To open a stove's fire door, the user turns a latch spindle through 90°. This part joins the spindle to a wooden knob. Datum: the spindle's axis, and the face of a washer on the door; distances run outward from that face.

- Spindle: 9.9 mm round, ending 29 mm out. At 22 mm it has a drilled seat for a 5.5 mm dog point, with its floor 2 mm from the axis. The seat faces right when the door is latched. That seat must carry both torque and pull.
- A coil spring, 16 mm across and squeezed to 14 mm, pushes between washer and handle. It should be out of sight.
- Knob: 45 mm beech, held by an M6 screw that runs in about 10 mm past the knob's seat.
- A hand may push 150 N at the knob against the latch's stops.
- The door runs hot, so the knob should sit beyond its edge, 32 mm to the left of the axis.
- 3,000 a year.

The shape is a hub, a curved arm and a knob seat, all lying about one plane. So it parts cleanly along the crank and can be sand cast in grey iron, then reamed, tapped and painted.

The knob seat is 55 mm to the left and 75 below the axis, its middle 23 mm past the door's edge. That makes a lever of 93 mm, and 150 N gives 14 N·m. The arm is an oval of 18 × 12 mm with its long way in the plane of turning. Beside the hub the bending is about 12.6 N·m on 382 mm³, or 33 MPa.

The knob's width sets the 55 mm: it is 45 mm wide, so it begins 32.5 mm to the left of the axis, 0.5 mm past the door's edge. With the seat at 43 mm the lever would be shorter, but 11.5 mm of the knob would stand over the hot door.

The hub is 35 mm long. A 10 mm blind bore takes the spindle, and a 16.5 mm counterbore hides the spring. An M8 thread from the side holds a set screw whose dog enters the spindle's seat, so the joint does not rely on friction. A shallow flute along the arm is decoration.

CAD program (FreeCAD, mm):

```python
"""Door handle, as it stands with the door latched.

The origin is on the spindle's axis, 18 mm out from the washer's face; X runs right, Y up and Z outward."""

import math

import FreeCAD as App
import Part
from FreeCAD import Vector

CRANK_X = -55  # keeps the whole 45 mm knob beyond the door's edge
CRANK_Z = -75
CRANK_R = 36
KNOB_SEAT = 8
DOG_Z = 4
SPRING_D = 16
SPRING_L = 14
UP = Vector(0, 0, 1)
DOWN = Vector(0, 0, -1)
LEFT = Vector(-1, 0, 0)
PITCH = {5: 0.8, 6: 1, 8: 1.25}


def drilled(body, at, along, d, depth, ream=None):
    bore = Part.makeCylinder((ream or d) / 2, depth, at, along)
    tip = Part.makeCone(d / 2, 0, 0.3 * d, at + along * depth, along)
    return body.cut(bore).cut(tip)


def tapped(body, at, along, size, depth):
    d = round(size - PITCH[size] + 0.01, 1)
    thread = Part.makeCylinder(size / 2, depth, at, along)
    return drilled(body, at, along, d, depth + 2 * PITCH[size]).cut(thread)


outline = Part.Wire([
    Part.makePolygon([Vector(12, 0, 17), Vector(0, 0, 17), Vector(0, 0, -18), Vector(12.5, 0, -18)]),
    Part.Arc(Vector(12.5, 0, -18), Vector(15, 0, 0), Vector(12, 0, 17)).toShape(),
])
handle = Part.Face(outline).revolve(Vector(0, 0, 0), UP, 360)
top = max(handle.Faces, key=lambda face: face.CenterOfMass.z)
handle = handle.makeChamfer(1.5, top.Edges)

# the crank runs straight, round the bend, then straight to the knob
bend_x = CRANK_X + CRANK_R
bend_length = CRANK_R * math.pi / 2
crank_length = -bend_x + bend_length - CRANK_Z - CRANK_R


def on_bend(angle, z=0):
    return Vector(bend_x - CRANK_R * math.sin(angle), CRANK_R * (math.cos(angle) - 1), z)


crank = Part.Wire([
    Part.makeLine(Vector(0, 0, 0), Vector(bend_x, 0, 0)),
    Part.Arc(Vector(bend_x, 0, 0), on_bend(math.pi / 4), Vector(CRANK_X, -CRANK_R, 0)).toShape(),
    Part.makeLine(Vector(CRANK_X, -CRANK_R, 0), Vector(CRANK_X, CRANK_Z, 0)),
])
section = Part.Wire(Part.Ellipse(Vector(0, 9, 0), Vector(0, 0, 6), Vector(0, 0, 0)).toShape())
handle = handle.fuse(crank.makePipeShell([section], True, False))

# the flute follows the crank from 0.18 to 0.8 of its length
flute_angle = (0.18 * crank_length + bend_x) / CRANK_R
flute_end = -CRANK_R - (0.8 * crank_length + bend_x - bend_length)
flute_start = on_bend(flute_angle, 7)
flute = Part.Wire([
    Part.Arc(
        flute_start,
        on_bend((flute_angle + math.pi / 2) / 2, 7),
        Vector(CRANK_X, -CRANK_R, 7),
    ).toShape(),
    Part.makeLine(Vector(CRANK_X, -CRANK_R, 7), Vector(CRANK_X, flute_end, 7)),
])
flute_normal = Vector(-math.cos(flute_angle), -math.sin(flute_angle), 0)
section = Part.Wire(Part.makeCircle(2.5, flute_start, flute_normal))
handle = handle.cut(flute.makePipeShell([section], True, False))

knob_at = Vector(CRANK_X, CRANK_Z, 0)
knob_end_r = 12 - KNOB_SEAT * math.tan(math.radians(5))
knob = Part.makeCone(12, knob_end_r, KNOB_SEAT, knob_at, UP).fuse(
    Part.makeCone(12, knob_end_r, KNOB_SEAT, knob_at, DOWN)
)
handle = handle.fuse(knob).removeSplitter()

handle = drilled(handle, Vector(0, 0, -18), UP, SPRING_D + 0.5, SPRING_L - 0.15)  # the spring lies in the hub, out of the fire
handle = drilled(handle, Vector(0, 0, -18), UP, 9.7, 30.5, ream=10)
handle = tapped(handle, Vector(15.5, 0, DOG_Z), LEFT, 8, 15)
handle = tapped(handle, Vector(CRANK_X, CRANK_Z, KNOB_SEAT), DOWN, 6, 18)

result = handle
Part.show(result)
```
